Two of these close round the inner end of a drone's arm, between two flat plates, and also set how far in the arm goes.

- Datum: the arm's axis, at the clamp's middle. The plates' inner faces lie 11 mm above and below it.
- Arm: tube, 16 mm outside, 14 mm bore. Its end must stop 4.6 mm inboard of the clamp's middle. Motor leads leave through the bore.
- Each plate has 2.7 mm through-holes 10.25 mm either side of the axis, and blind seats 2.2 mm in diameter and 1 mm deep, 6 mm either side.
- The next clamp is 9 mm further out and 5.8 mm wide.
- Load: 225 N across the arm, from the motor's thrust.
- Quantity: 24,000 a year.

This piece has to grip, find its own place on the plate and stop the tube. At 24,000 a year I injection mould it in PA6-GF30, parted at the flat back, with 1 degree of draft.

The body is 26.5 mm wide and 5.8 mm thick, which leaves 3.2 mm to the next clamp. It ends 0.25 mm short of the arm's axis, so two halves leave a 0.5 mm gap and the M2.5 screws squeeze the tube. Thrust puts 225 / (16 x 5) = 2.8 MPa on the seat. The screw holes leave about 0.9 mm of nylon beside the tube, the thinnest spot.

Two pips, 2 mm in diameter and 0.8 mm high, drop into the plate's seats and hold the half in place while the screws go in.

The stop is a lug 8 mm wide on the inboard side. Its face lies 4.6 mm from the middle and is cut away to a 7 mm radius. It therefore meets the tube's 1 mm wall and leaves the bore open for the leads.

The part in CadQuery (millimetres):

```python
"""Stop clamp half."""

import cadquery as cq

TUBE_D, TUBE_BORE = 16, 14  # arms and legs; the builder's motor leads run in the arms' bore
LEAD_IN = 0.4
DRAFT, PIN_DRAFT = 1, 0.6
BOLT_HOLE = 2.7
WHEELBASE = 500
ARM_L = 202  # the inner end lies between the plates
CLAMP_W, CLAMP_T, CLAMP_H = 26.5, 5.8, 11  # one half, from the tube's axis to the plate
CLAMP_GAP = 0.5  # between the halves, so that the screws squeeze the tube
CLAMP_PITCH = 20.5
PIP_D, PIP_H, PIP_PITCH, PIP_LEAD_IN = 2, 0.8, 12, 0.3  # two pips on each half's back place it on its plate
ARM_STOP_W, ARM_STOP_T, ARM_STOP_H = 8, 1.6, 5.5  # a lug on the inner root clamp, which the arm is pushed against
ROOT_CLAMPS = (72, 81)  # from the centre
BOX_PITCH = 33  # between the clamps of a motor box
MOTOR_R = WHEELBASE / 2
BOX_CLAMPS = (MOTOR_R - BOX_PITCH / 2, MOTOR_R + BOX_PITCH / 2)
ARM_START = BOX_CLAMPS[1] + CLAMP_T / 2 - ARM_L  # with the motor box flush with the arm's end, the diagonal is right
stop = ARM_START - ROOT_CLAMPS[0]

half, r, mouth = CLAMP_T / 2, TUBE_D / 2, TUBE_D / 2 + LEAD_IN
seat = [(half, 0), (half, mouth), (half - LEAD_IN, r), (LEAD_IN - half, r), (-half, mouth)]
seat += [(stop, mouth), (stop, TUBE_BORE / 2), (stop - ARM_STOP_T, TUBE_BORE / 2), (stop - ARM_STOP_T, 0)]

clamp = (
    cq.Workplane("XY", origin=(0, 0, CLAMP_H))
    .placeSketch(cq.Sketch().rect(CLAMP_T, CLAMP_W).vertices().fillet(2 * LEAD_IN))
    .extrude(CLAMP_GAP / 2 - CLAMP_H, taper=DRAFT)
    .faces("<Z")
    .edges()
    .chamfer(LEAD_IN)
)
lug = (
    cq.Workplane("XY", origin=(0, 0, CLAMP_H))
    .placeSketch(
        cq.Sketch()
        .push([((stop - ARM_STOP_T) / 2, 0)])
        .rect(ARM_STOP_T - stop, ARM_STOP_W)
        .reset()
        .vertices()
        .fillet(2 * LEAD_IN)
    )
    .extrude(-ARM_STOP_H, taper=DRAFT)
)
tube = cq.Workplane("XY").polyline(seat).close().revolve(360, (0, 0), (1, 0))
bolts = (
    cq.Workplane("XY", origin=(0, 0, CLAMP_GAP / 2))  # widest at the back, where the screw comes in
    .pushPoints([(0, -CLAMP_PITCH / 2), (0, CLAMP_PITCH / 2)])
    .circle(BOLT_HOLE / 2)
    .extrude(CLAMP_H, taper=-PIN_DRAFT)
)
pips = (
    cq.Workplane("XY", origin=(0, 0, CLAMP_H))
    .pushPoints([(0, -PIP_PITCH / 2), (0, PIP_PITCH / 2)])
    .circle(PIP_D / 2)
    .extrude(PIP_H)
    .faces(">Z")
    .edges()
    .chamfer(PIP_LEAD_IN)
)

result = clamp.union(lug).cut(tube).cut(bolts).union(pips)
```
